- Job: the rotating shell of an outer-rotor motor. It carries a ring of 30 magnets inside and closes their magnetic circuit.
- Datum: the shoulder of the aluminium end bell, on the motor's axis.
- The bell's spigot is 124.09 mm in diameter and 6 mm long, and is pressed into the drum. Its rim is 132 mm across.
- The magnet ring is 123.94 mm outside and lies 11 to 53 mm from the datum, bonded in. Each magnet is 10.5 mm wide and sends about 1 T across the gap.
- The gap between magnets and stator is under 0.6 mm.
- A fixed shield stands 62 mm from the datum.
- Torque 40 N m, up to 720 rpm.
- Yearly need: 600. Indoor air, with no oil on the surface.

The wall has to carry flux, so it must be magnetic steel, and flux sets its thickness. Half of each magnet's flux turns along the wall: 1 T × 5.25 mm spread over 4 mm is 1.3 T, which structural steel carries well. At 3 mm it would be 1.75 T, close to saturation. With a 124 mm bore, 4 mm makes the outside 132 mm, flush with the bell's rim.

The drum is 61 mm long. It covers the magnets with 8 mm to spare and stops 1 mm short of the fixed shield.

S355 tube is the natural stock, since a solid bar would mostly become chips. Outside and bore are turned in one chucking, so they share an axis. The bore is then ground, because it sets both the press fit on the bell and the evenness of a gap under 0.6 mm. Half-millimetre chamfers lead in the bell and the magnets. The outside is painted; the bore stays bare for the bond.

The part in build123d (millimetres):

```python
"""Drum. The datum, the bell's shoulder, lies at z = 105; the brief's distances run from there toward -z, and the drum's open end is at z = 44."""

from build123d import *

MOTOR_D = 132
DRUM_Z, DRUM_END, DRUM_BORE = 44, 105, 124


def section(points, plane=Plane.XZ):
    """A closed polygon on a plane; on Plane.XZ its points are radius and height."""
    with BuildSketch(plane) as outline:
        with BuildLine():
            Polyline(*points, close=True)
        make_face()
    return outline.sketch


def drum_profile():
    r, b = MOTOR_D / 2, DRUM_BORE / 2
    return [(r - 0.5, DRUM_Z), (r, DRUM_Z + 0.5), (r, DRUM_END)], [(b + 0.5, DRUM_Z), (b, DRUM_Z + 0.5), (b, DRUM_END - 0.5), (b + 0.5, DRUM_END)]


outside, inside = drum_profile()
with BuildPart() as drum:
    revolve(section(outside + inside[::-1]))

result = drum.part
```
